- Job: ties the two webs of a box beam together above a rail wheel, so that the wheel's load doesn't twist the outer web.
- Datum: inner face of the inner web, level with the top of the bearing seat.
- The webs are 10 mm thick, and their facing sides are at x = 0 and x = 200. The top flange's underside is at z = 185, with weld seams along both its edges.
- The seat's pad starts at x = 188 and runs outward under the outer web.
- The wheel turns below: flange top at z = 28 from x = 75 to 97, tread top at z = 8 from x = 97 to 177. Shimming may lift it by 1.5 mm.
- Load: 42.6 kN up through the pad, 33 mm outside the outer web's facing side, shared by two of these pieces.
- Quantity: 480 a year.

The load acts 28 mm outside the middle of a 10 mm outer web, which makes a couple of 42.6 x 0.028 = 1.2 kN m. The plate has to carry that across to the inner web while arching over a turning wheel.

It is laser-cut from 10 mm S235. The lower edge lies at z = 43, 15 mm above the flange, and leaves 142 mm of depth. One plate taking the whole couple would see 1.2 kN m / 33.6 cm³ = 36 MPa.

Toward the outer web the edge slopes down to a foot 12 mm wide, which stands on the pad. The foot passes the wheel's outer face with 11 mm to spare.

The two upper corners are cut off by 15 mm to clear the flange's weld seams.

The model, in build123d:

```python
"""Seat stiffener. Ties the webs together over the wheel, and stands on the top pad.

x runs outward from the cart's middle, and y is the height above the floor: the brief's datum lies at x = 615, y = 312, and its z is y here.
"""

from build123d import *

TREAD_R, FLANGE_R = 150, 170  # wheel
RAIL_TOP = FLANGE_R - TREAD_R
DECK_Z = RAIL_TOP + 500
AXLE_Z = FLANGE_R
TREAD_T = 3
DECK_T = 8  # load plate under the chequer
FRAME_TOP = DECK_Z - TREAD_T - DECK_T
PLATE = 10
BEAM_IN = 605
BEAM_OUT = 825
BEAM_FLANGE_T = 12
BEARING_X = 848
BOX_TOP = 115
SEAT_W = 90
SEAT_T = 25
SEAT_SHIM = 2
NOTCH_Z = AXLE_Z + BOX_TOP + SEAT_SHIM + SEAT_T

inner, outer, toe = BEAM_IN + PLATE, BEAM_OUT - PLATE, BEARING_X - SEAT_W / 2
arch, top = AXLE_Z + FLANGE_R + 15, FRAME_TOP - BEAM_FLANGE_T
with BuildPart() as plate:
    with BuildSketch() as outline:
        Polygon((inner, arch), (toe - 28, arch), (toe, arch - 28), (toe, NOTCH_Z), (outer, NOTCH_Z), (outer, top), (inner, top), align=None)
        chamfer(outline.vertices().group_by(Axis.Y)[-1], 15)
    extrude(amount=PLATE / 2, both=True)

result = plate.part
```
